A 250 g enclosed power supply has to come out through the back of an instrument's column without anyone reaching behind it. Its case is 97 mm wide, 99 mm high and 30 mm deep, and has only two M3 threads, 4 mm deep, in its bottom. Taken from the case's centre, they lie at (3, −29) and (3, 26). The column offers four M3 standoffs, 10 mm long, of which 2 mm sits in the wall and 8 mm stands proud of it, on a rectangle 107 mm wide and 80 mm high round the same centre, whose screws are driven from the back. There is room for 130 × 105 mm. The air is dry, and the machine is carried about by hand; 200 a year.

The supply's threads face the column's wall, where no driver reaches. So the supply is first screwed to a carrier on the bench, and the carrier is then screwed to the standoffs from the open back.

A flat plate does this: 5052-H32 sheet, 2 mm thick, laser cut to 117 × 90 mm with 4 mm corners and no bends. It reaches 10 mm past the case to the left and right. The standoff holes stand 5 mm clear of the case, enough for a pan head and its driver, and 5 mm inside the plate's edge.

All six holes are 3.4 mm. An M3 × 5 screw through 2 mm of plate enters the supply by 3 mm, short of the 4 mm that its thread allows. The heads of these two screws hang free in the 8 mm behind the plate.

The part in build123d (millimetres):

```python
"""Supply plate."""

from build123d import *

CLEAR = {2.5: 2.9, 3: 3.4, 4: 4.5, 5: 5.5}
SUPPLY_THREADS = [(3, -29), (3, 26)]
SUPPLY_EARS, PLATE_SIZE, PLATE_T = (107, 80), (117, 90), 2
CUT = Mode.SUBTRACT


def grid(centre, size):
    return [(centre[0] + i * size[0] / 2, centre[1] + j * size[1] / 2) for i in (-1, 1) for j in (-1, 1)]


def plate_flat():
    with BuildSketch(mode=Mode.PRIVATE) as s:
        RectangleRounded(*PLATE_SIZE, 4)
        with Locations(*grid((0, 0), SUPPLY_EARS), *SUPPLY_THREADS):
            Circle(CLEAR[3] / 2, mode=CUT)
    return s.sketch


with BuildPart() as p:
    extrude(plate_flat(), PLATE_T)

result = p.part
```
